Hot air from a diesel set's radiator leaves through a chamber at the canopy's end. Its two side walls are bare steel and reflect fan and engine noise. Design the absorber for one side wall.

Positions are measured along the wall from the canopy's end, and upward from the wall's foot.
- Wall: flat inside, with 30 mm deep flanges at its foot and end. The end flange has a lip that covers the first 30 mm.
- Bulkhead flange: lies on the wall from 370 mm onward.
- Foot bolts: at 60 and 310 mm, put in from inside; they need the lowest 25 mm free.
- Silencer carrier: its lower edge is 602 mm up.
- Silencer: underside 660 mm up, surface 300 °C.
- Air to 80 °C, some rain from the roof grille.
- It must not feed a fire.
- Two per set, 800 a year.

Absorption wants area and thickness; the hot silencer sets the upper limit. I use a plain rectangle of flame-retardant foam, 320 x 540 x 25 mm, cut by laser and glued to the wall. There are no holes or notches, so it fits either wall and either way up.

- **Length:** it lies from 38 to 358 mm. That leaves 8 mm to the end lip and 12 mm to the bulkhead flange.
- **Height:** it lies from 40 to 580 mm. The foot bolts can be lifted out below it. Above, it stops 22 mm short of the carrier and 80 mm below the silencer. Going higher would gain area but bring the foam beside a 300 °C shell.
- **Thickness:** 25 mm is a quarter wavelength at 340 / (4 x 0.025) = 3,400 Hz, so it works best on the higher noise. It does little for the low firing note. It also stays within the depth of the wall's 30 mm flanges, which protects its edges.

The model, in build123d:

```python
"""Discharge lining.

The origin is the middle of the glued face, 198 mm from the canopy's end and 310 mm above the wall's foot.
x runs along the wall, y upright and z into the chamber.
"""

from build123d import *

Z = Vector(0, 0, 1)
FOAM = 25
DISCHARGE_FOAM_H = 540


def oblong(w, h, r=0, at=((0, 0),)):
    with BuildSketch() as sketch:
        with Locations(*at):
            RectangleRounded(w, h, r) if r else Rectangle(w, h)
    return sketch.sketch


def prism(section, axis, start, end, mode=Mode.ADD):
    """Extrudes a section along X (drawn in y, z), Y (x, z) or Z (x, y)."""
    plane = Plane.YZ.offset(start) if axis.X else Plane.XZ.offset(-start) if axis.Y else Plane.XY.offset(start)
    extrude(plane * section, amount=end - start, dir=axis, mode=mode)


w = 320
h = DISCHARGE_FOAM_H
t = FOAM

with BuildPart() as part:
    prism(oblong(w, h), Z, 0, t)

result = part.part
```
